In a motor's holding brake this part carries two friction rings and passes their grip to the shaft. Datum: rear face of the fixed plate, on which the front ring rubs.

- Friction rings: 43 outside, 36 inside, 1.0 thick, one on each side.
- Armature: 3.2 behind the datum when clamped, 3.4 when released. The part must then float freely.
- Square hub on the shaft: 18.6 across flats, corners turned to 24. Full flats run from 7 in front of the datum to the datum, then a cone 1.5 long.
- Play on the hub: at most 1°.
- Fixed plate: 2 thick, bore 30.5. In front, a guard narrows from 31.4 diameter at 2.7 to 27.2 at 7.8.
- Spacers leave a 44.8 circle free behind the datum.
- Torque: up to 3 N m. Dry, up to 115 °C.
- 20,000 a year.

The clamped gap of 3.2 less two rings leaves 1.2 for the disc. That alone is little to drive through, and at the datum the hub's full flats have already ended. So a boss reaches forward through the fixed plate.

The boss is 4.8 long. With the brake clamped it bears on 3.8 of full flats. At 29 diameter it clears the plate's bore by 0.75 a side, and leaves 1.9 of metal at the square's corners.

The square is 18.68, which is 0.08 over the hub. The hub's flats reach 7.6 from their middles, so play is 0.08 / 7.6 rad = 0.6°; a closer fit would risk the disc sticking as it floats. Corner radii of 1.5 clear the hub's turned corners.

It is turned from C45 bar and the square is broached. The disc is 43 across, like the rings, and clears the spacers by 0.9. Black phosphate gives the bonding faces a key.

CAD program (FreeCAD, mm):

```python
"""Brake disc. z = 0 is the disc's front face, 1.0 behind the brief's datum when clamped; z runs rearward."""

import FreeCAD as App
import Part
from FreeCAD import Vector

DISC_T = 1.2
DISC_D = 43
DISC_BOSS_D = 29
DISC_BOSS_L = 4.8
HUB_FLATS = 18.6
DISC_FLATS, DISC_CORNER_R = HUB_FLATS + 0.08, 1.5  # 0.6 degrees of backlash

boss = Part.makeCylinder(DISC_BOSS_D / 2, DISC_BOSS_L, Vector(0, 0, -DISC_BOSS_L))
disc = Part.makeCylinder(DISC_D / 2, DISC_T).fuse(boss).removeSplitter()

hole = Part.makeBox(
    DISC_FLATS, DISC_FLATS, 2 * DISC_BOSS_L,
    Vector(-DISC_FLATS / 2, -DISC_FLATS / 2, -DISC_BOSS_L),
)
corners = [e for e in hole.Edges if abs(e.CenterOfMass.z) < 0.001 and e.BoundBox.ZLength > DISC_BOSS_L]
hole = hole.makeFillet(DISC_CORNER_R, corners)

# The hole's lower end lies flush with the boss, its upper end above the disc
result = disc.cut(hole).removeSplitter()
Part.show(result)
```
